- Mounts a glass code disc and a turn-counting magnet on a servo motor's shaft end.
- Datum: the shaft's end face, z outward.
- Shaft: stub Ø7.99, 7.8 long, with an M3 thread in its end. Graded shims about 0.5 thick, 3 × 6 mm, lie on it to trim the height.
- Disc: bore 15, outside 32, 1 thick. Its front face belongs at z 2.5, and it must be shifted sideways to run true within 0.003.
- Magnet: ring 12 × 8 × 3, read from a board at z 6.7. Soldered pin tails stand out of the board to z 5.7, from radius 5.5 outward.
- Fixed parts: a grating 0.2 mm behind the disc and a lens in front of it, both outside radius 10.5; the lens's tower, outside radius 9.6, up to z 0.2; a ring of bore 19 round the stub, from z −9.3 to −6.
- Up to 6000 rpm, about 90 °C, and parcel drops.
- Yearly quantity: 30,000.

All its faces are round and must run true to one another, so the hub is turned from bar. Aluminium 6061 is light and, being non-magnetic, does not short the magnet's field.

The bore is 8 mm and 7 deep, with 0.01 play on the stub. Its floor rests on the shim, and one M3 screw through a 3.4 hole clamps a 1.5 mm web against it. The screw's head sits inside the ring magnet, so it takes no extra length.

The disc lies on a flange of Ø20, whose face comes to z 2.5 with the middle shim. The nose inside the disc is 14.8, not 15. That leaves 0.1 mm all round to centre the disc by its own track before the glue sets. The flange stays inside the lens and 0.8 mm behind its tower.

A pocket of 12.15, 3 deep, takes the magnet flush. The hub ends 1.7 mm short of the board and 0.7 mm short of its pin tails. The 13 mm barrel clears the ring.

CAD program (build123d, mm):

```python
"""Encoder hub. z = 0 is its open front end, 6.5 in front of the shaft's end face with a shim of 0.5; z points outward."""

from build123d import *

EDGE_BREAK = 0.3
TIE_HOLE = 3.4
ENCODER_HUB_D = 13
ENCODER_HUB_BORE = 8
ENCODER_HUB_SEAT = 7
ENCODER_HUB_WEB = 1.5
DISC_SEAT = (20, 7.5, 9)  # diameter, from, to
NOSE_D = 14.8  # leaves the disc room to be centred on its own track
COUNT_MAGNET = (8, 12, 3)
MAGNET_POCKET = 12.15
ENCODER_HUB_L = ENCODER_HUB_SEAT + ENCODER_HUB_WEB + COUNT_MAGNET[2]


def half_section(*points):
    """(radius, z) corners of a turned shape."""
    with BuildSketch(Plane.XZ) as section:
        Polygon(*points, align=None)
    return section.sketch


barrel, bore, pocket, nose = ENCODER_HUB_D / 2, ENCODER_HUB_BORE / 2, MAGNET_POCKET / 2, NOSE_D / 2
seat, under, over = DISC_SEAT
floor, end = ENCODER_HUB_SEAT + ENCODER_HUB_WEB, ENCODER_HUB_L
with BuildPart() as hub:
    revolve(half_section((bore + EDGE_BREAK, 0), (barrel - EDGE_BREAK, 0), (barrel, EDGE_BREAK), (barrel, under), (seat / 2, under), (seat / 2, over), (nose, over),
                         (nose, end - EDGE_BREAK), (nose - EDGE_BREAK, end), (pocket, end), (pocket, floor), (TIE_HOLE / 2, floor),
                         (TIE_HOLE / 2, ENCODER_HUB_SEAT), (bore, ENCODER_HUB_SEAT), (bore, EDGE_BREAK)))

result = hub.part
```
